This part rides up and down inside a robot's column and carries its arm's shoulder drive, 25 kg with the arm. From its axis and underside: four guide blocks, 47 wide, meet it 100 mm out at 0° and 180°, centred 20 and 92 up, each with M4 screws on 38 x 30; the distance between their rails varies by tenths. A ball nut, 28 x 34 with M4 screws on radius 19, stands 95 out at -37° and can push with 2100 N. A hollow reducer has a 110 mm flange, an 86 x 10 pilot, six M4 on radius 50 and an input shaft reaching 44 below the flange. Its motor plate, 5 thick and 78 wide, lies toward 55°, with M4 screws (47, ±31) and (54, ±11) from the axis. A bearing housing sits 75 above the reducer's seat, with a 111 mm spigot, six M5 on radius 61 and a 4 mm dowel on radius 60.5 at 30°. Under the part hang a guide for the lift's cable loop, with M4 screws 50.9 out at 157° and 61.6 out at 147.8°, and two earth lugs, with M4 screws 58 out at 125° and 232°; the arm's protective earth runs through the part from one lug to the other. 150 a year.

Rails, nut and reducer must keep their places to each other, so they share one block of 6061, milled and bored, then anodised, with a 10 mm spot masked round each of the two earth threads, as the coating would insulate the lugs and cut off the arm's earth. A casting would need all the same cuts.

The blocks' threads run from 5 to 107 mm up, which sets the height of 112 mm. The reducer drops into a 111 mm bore and stands 37 mm up; the 66 mm outside radius leaves a 10.5 mm wall for the housing's M5 threads. Below, a 22 mm recess, 80 mm wide toward the motor, takes the plate and the hub of the reducer's pulley.

One pad stands 0.5 mm short, for a shim that suits the rails' distance. Its blocks bear against dowels on a 5 mm ledge, and the other side finds its own place. The nut's arm is 38 mm wide and only 62 mm high; its 28.5 mm bore lets the nut settle on the screw before tightening.

The part in FreeCAD (millimetres):

```python
"""Carriage."""

import math
import FreeCAD as App
import Part
from FreeCAD import Vector


def polar(r, angle, about=(0, 0)):
    return about[0] + r * math.cos(math.radians(angle)), about[1] + r * math.sin(math.radians(angle))


def spaced(r, count, first=0):
    return [polar(r, first + 360 * k / count) for k in range(count)]


def both(*points):
    return [(x, side * y) for x, y in points for side in (1, -1)]


def turned(angle, x=0, y=0):
    """The frame at x, y, turned about the axis of the carriage."""
    turn = App.Placement(Vector(0, 0, 0), App.Rotation(Vector(0, 0, 1), angle))
    return turn * App.Placement(Vector(x, y, 0), App.Rotation())


def placed(frame, points):
    return [tuple(frame.multVec(Vector(x, y, 0)))[:2] for x, y in points]


XY = App.Placement()
YZ = App.Placement(Vector(0, 0, 0), App.Rotation(Vector(1, 1, 1), 120))  # x along y, normal +x

PITCH = {2.5: 0.45, 3: 0.5, 4: 0.7, 5: 0.8, 6: 1, 8: 1.25}
TIGHT = -0.02
LEAD_IN = 0.5
DOWEL_IN = 7  # the dowel that clocks the bearing housing is pressed in this deep
SHOULDER_GEAR = dict(flange_r=55, bolts=50, pilot_r=43)
GEAR_SCREWS = 6
COLUMN_A = -65
UPRIGHT_IN = 122
RAIL_SINK = 2
BLOCK_H = 24
BLOCK_W = 47
BLOCK_STEP = 72
BLOCK_HOLES = [(y, z) for y in (-19, 19) for z in (-15, 15)]
SCREW_R = 95
SCREW_A = -102
NUT_D = 28
NUT_L = 34
NUT_SCREWS = both(polar(19, 30), polar(19, 150))
NUT_SEAT_D = NUT_D + 0.5  # the nut finds its place on the screw before it is tightened
CARRIAGE_H = 112
CARRIAGE_R = 66
PAD_W = 48
PAD_X, BLOCK_Z = UPRIGHT_IN + RAIL_SINK - BLOCK_H, (20, 20 + BLOCK_STEP)
PAD_HOLES = [(y, z + dz) for z in BLOCK_Z for y, dz in BLOCK_HOLES]
SHIM_T = 0.5  # under the rear blocks, chosen to suit the distance between the rails
PAD_LEDGE, PAD_DOWELS = 5, [(-BLOCK_W / 2 - 1.5, z) for y, z in PAD_HOLES if y < 0]
NUT_ARM_R, NUT_ARM_W, NUT_ARM_H, NUT_ARM_BEVEL = 119, 38, 62, 2
GEAR_SEAT, RECESS_R, RECESS_W, RECESS_H = 37, 44.5, 80, 22
SHOULDER_MOTOR_A = 55
SHOULDER_SLOTS = both((47, 31), (54, 11))
AT_NUT = turned(SCREW_A - COLUMN_A, SCREW_R)
CARRIAGE_LUGS = [polar(58, a) for a in (125, 232)]  # where the earth conductor comes and goes
RING_SCREWS = spaced(61, 6)
RING_DOWEL = [polar(60.5, 30)]
PANEL_A = 47
GUIDE_SCREWS = [(36, 28), (50, 28)]
FIXED_Y, LOOP_R = -32, 48  # the lift's loop rolls at 8 cable diameters
MOVING_Y = FIXED_Y + 2 * LOOP_R


def drill(body, points, d, z, depth, on=XY):
    """Plain holes from the face at z; a negative depth goes down."""
    way = on.Rotation.multVec(Vector(0, 0, math.copysign(1, depth)))
    return body.cut([Part.makeCylinder(d / 2, abs(depth), on.multVec(Vector(x, y, z)), way) for x, y in points])


def tap(body, points, m, z, depth, on=XY):
    """Blind threads, drilled three pitches deeper."""
    body = drill(body, points, m, z, depth, on)
    return drill(body, points, m - PITCH[m], z, depth + math.copysign(3 * PITCH[m], depth), on)


def ream(body, points, d, z, depth, on=XY):
    """Blind holes for pins; the drill goes a little deeper than the reamer."""
    pilot, way = round(d) - 0.2, math.copysign(1, depth)
    body = drill(body, points, d, z, depth, on)
    body = drill(body, points, pilot, z, depth + 0.6 * way, on)
    axis = on.Rotation.multVec(Vector(0, 0, way))
    return body.cut([Part.makeCone(pilot / 2, 0, 0.3 * pilot, on.multVec(Vector(x, y, z + depth + 0.6 * way)), axis)
                     for x, y in points])


def mouth(body, points, d, size, z, way):
    """A 45 degree chamfer on holes that go from the face at z up (way 1) or down (-1)."""
    return body.cut([Part.makeCone(d / 2 + size, d / 2, size, Vector(x, y, z), Vector(0, 0, way)) for x, y in points])


def seat(body, at, d, z, depth):
    """A bored seat with its lead-in."""
    body = drill(body, [at], d, z, depth)
    return mouth(body, [at], d, LEAD_IN, z, math.copysign(1, depth))


def corners(shape, hollow=False):
    """The upright edges at the ends of the pads, or the hollow ones around the barrel."""
    found = []
    for edge in shape.Edges:
        if abs(edge.tangentAt(edge.FirstParameter).z) > 0.99:
            at = edge.CenterOfMass
            if (math.hypot(at.x, at.y) < CARRIAGE_R + 10) == hollow:
                found.append(edge)
    return found


def carriage_shape(nut_arm, height):
    barrel = Part.makeCylinder(CARRIAGE_R, height)
    front = Part.makeBox(PAD_X, PAD_W, height, Vector(0, -PAD_W / 2, 0))
    rear = Part.makeBox(PAD_X - SHIM_T, PAD_W + PAD_LEDGE, height, Vector(SHIM_T - PAD_X, -PAD_W / 2 - PAD_LEDGE, 0))
    body = barrel.multiFuse([front, rear]).removeSplitter()
    body = body.makeFillet(1.5, corners(body))
    if nut_arm:
        arm = Part.makeBox(NUT_ARM_R, NUT_ARM_W, height, Vector(0, -NUT_ARM_W / 2, 0))
        arm = arm.makeFillet(4, [e for e in arm.Edges if abs(e.tangentAt(e.FirstParameter).z) > 0.99])
        arm.rotate(Vector(0, 0, 0), Vector(0, 0, 1), SCREW_A - COLUMN_A)
        body = body.fuse(arm).removeSplitter()
    return body.makeFillet(10.5, corners(body, hollow=True))


gear = SHOULDER_GEAR
to_motor = turned(SHOULDER_MOTOR_A)
to_guide = turned(PANEL_A - COLUMN_A, 0, MOVING_Y) * App.Placement(Vector(0, 0, 0), App.Rotation(Vector(1, 0, 0), 180))
nut = placed(AT_NUT, [(0, 0)])[0]

carriage = carriage_shape(True, NUT_ARM_H)
upper = carriage_shape(False, CARRIAGE_H - NUT_ARM_H).translated(Vector(0, 0, NUT_ARM_H))
carriage = carriage.fuse(upper).removeSplitter()

side = NUT_ARM_BEVEL * math.sqrt(2)
bevel = Part.makeBox(side, NUT_ARM_W, side, Vector(-side / 2, -NUT_ARM_W / 2, -side / 2))
at_tip = AT_NUT * App.Placement(Vector(NUT_ARM_R - SCREW_R, 0, NUT_ARM_H), App.Rotation(Vector(0, 1, 0), 45))
carriage = carriage.cut(bevel.transformed(at_tip.toMatrix()))

carriage = seat(carriage, (0, 0), 2 * gear["flange_r"] + 1, CARRIAGE_H, GEAR_SEAT - CARRIAGE_H)
carriage = seat(carriage, (0, 0), 2 * gear["pilot_r"], GEAR_SEAT, RECESS_H - GEAR_SEAT)

slot = Part.makeBox(120, RECESS_W, RECESS_H, Vector(0, -RECESS_W / 2, 0))
slot.rotate(Vector(0, 0, 0), Vector(0, 0, 1), SHOULDER_MOTOR_A)
recess = Part.makeCylinder(RECESS_R, RECESS_H).fuse(slot).removeSplitter()
carriage = carriage.cut(recess)

carriage = seat(carriage, nut, NUT_SEAT_D, 0, NUT_L + 2)
carriage = drill(carriage, [nut], 22, 0, NUT_ARM_H)
carriage = tap(carriage, placed(AT_NUT, NUT_SCREWS), 4, 0, 12)
carriage = tap(carriage, spaced(gear["bolts"], GEAR_SCREWS, SHOULDER_MOTOR_A), 4, GEAR_SEAT, -9)
carriage = tap(carriage, placed(to_motor, SHOULDER_SLOTS), 4, RECESS_H, 9)
carriage = tap(carriage, placed(to_guide, GUIDE_SCREWS), 4, 0, 12)
carriage = tap(carriage, CARRIAGE_LUGS, 4, 0, 9)
carriage = tap(carriage, RING_SCREWS, 5, CARRIAGE_H, -12)
carriage = tap(carriage, PAD_HOLES, 4, PAD_X, -10, YZ)
carriage = tap(carriage, PAD_HOLES, 4, SHIM_T - PAD_X, 10, YZ)
carriage = ream(carriage, PAD_DOWELS, 3 + TIGHT, SHIM_T - PAD_X, 6, YZ)
carriage = ream(carriage, RING_DOWEL, 4 + TIGHT, CARRIAGE_H, -DOWEL_IN)

result = carriage.removeSplitter()
Part.show(result)
```
